This part closes the underside of a bench instrument's cabinet and carries its slide-out drawer. Sizes are in mm from the middle of the cabinet's front edge at its underside: x to the rear, y sideways, z up.

- Joins a 1.2 steel cover permanently. Its side walls have inner faces at y ±125.8 and lower edges at z 0; its rear laps begin at x 201.8.
- Takes four 20 diameter rubber feet at x 30 and 173, y ±100. M4 screws from below enter clinch nuts, which need 5.4 holes.
- Carries 45 N on two drawer runners at y ±108 to ±110, and lets them slide forward.
- Holds the drawer's rear apron, whose rear face is at x 198.9, with an M3 screw from behind at y 0, z 7.5.
- Stays below z 14 at the rear, where the mains inlet begins.
- Indoor use, coated with the cabinet; 400 a year.

The floor must weld to a steel cover, so it is 1.2 mm DC01, laser-cut and bent, then powder-coated with the cabinet. No dedicated tool is needed for 400 a year.

Two side flanges, 163 mm long and 14.5 high, lie against the cover's walls. About 12 mm of their height is flat, which leaves room for spot welds. With the drawer home, its runners stand over the feet's rims, only 9 mm from the foot centres, so the 45 N hardly bends the sheet.

A rear lip rises to z 12.5, below the inlet. Its front face lies at x 198.9, flush against the apron. The 4 mm hole gives the M3 screw 0.5 mm of float all round, for scatter in bends and welds.

The first 30 mm is a flat sill that reaches within 0.2 mm of each wall and closes the visible front edge. Behind it the sheet steps in past the bend lines, so the flanges fold without tearing.

The part in CadQuery (millimetres):

```python
"""Floor. Here z counts from the bench under the 10 mm feet, so it is 10 more than the brief's z; x and y are the brief's."""

import cadquery as cq

WIDE_CLEAR = 4  # for M3, where the screw must find its nut across bends or welds
CLINCH = {2.5: (4.2, 6.3, 1.5), 3: (4.2, 6.3, 1.5), 4: (5.4, 7.9, 2)}  # hole, body, high
DEPTH = 203
WIDTH = 254
CASE_T = 1.2
FOOT_H = 10
FEET = [(x, y) for x in (30, DEPTH - 30) for y in (-100, 100)]  # their nuts lie between the runners of the chassis
FLOOR_Z = FOOT_H + CASE_T
INNER_Y = WIDTH / 2 - CASE_T
LAP_GAP = 0.2
WALL_X = DEPTH - 2 * CASE_T - LAP_GAP  # inside of the rear wall
LIP_Z = 22.5
LIP_SCREW_Z = 17.5
FLOOR_FLANGE_X, FLOOR_FLANGE_Z, SILL_L = (32, 195), 24.5, 30
SILL_Y, LIP_Y = INNER_Y - 0.2, INNER_Y - 3 * CASE_T
REAR_X = WALL_X - 1.5  # the rear apron lies against the floor's lip

t = CASE_T
start, end = FLOOR_FLANGE_X

# the panel, bent up into the lip at the rear
panel = (
    cq.Workplane("XZ", origin=(0, LIP_Y, 0))
    .polyline([
        (0, FOOT_H),
        (REAR_X + t, FOOT_H),
        (REAR_X + t, LIP_Z),
        (REAR_X, LIP_Z),
        (REAR_X, FLOOR_Z),
        (0, FLOOR_Z),
    ])
    .close()
    .extrude(2 * LIP_Y)
    .edges(cq.selectors.NearestToPointSelector((REAR_X, 0, FLOOR_Z)))
    .fillet(t)
    .edges(cq.selectors.NearestToPointSelector((REAR_X + t, 0, FOOT_H)))
    .fillet(2 * t)
)

# the sill, which widens the first 30 mm of the panel
sill = cq.Workplane("XY", origin=(0, 0, FOOT_H)).box(SILL_L, 2 * SILL_Y, t, centered=(False, True, False))

# the flanges at both sides
flanges = (
    cq.Workplane("YZ", origin=(start, 0, 0))
    .polyline([
        (-INNER_Y, FOOT_H),
        (INNER_Y, FOOT_H),
        (INNER_Y, FLOOR_FLANGE_Z),
        (INNER_Y - t, FLOOR_FLANGE_Z),
        (INNER_Y - t, FLOOR_Z),
        (-INNER_Y + t, FLOOR_Z),
        (-INNER_Y + t, FLOOR_FLANGE_Z),
        (-INNER_Y, FLOOR_FLANGE_Z),
    ])
    .close()
    .extrude(end - start)
    .edges("|X")
    .edges(">>Z[1]")
    .fillet(t)
    .edges("|X")
    .edges("<Z")
    .fillet(2 * t)
)

floor = (
    panel.union(sill)
    .union(flanges)
    .copyWorkplane(cq.Workplane("XY", origin=(0, 0, FLOOR_Z)))
    .pushPoints(FEET)
    .hole(CLINCH[4][0], t)
    .copyWorkplane(cq.Workplane("YZ", origin=(REAR_X + t, 0, 0)))
    .pushPoints([(0, LIP_SCREW_Z)])
    .hole(WIDE_CLEAR, t)
)

result = floor
```
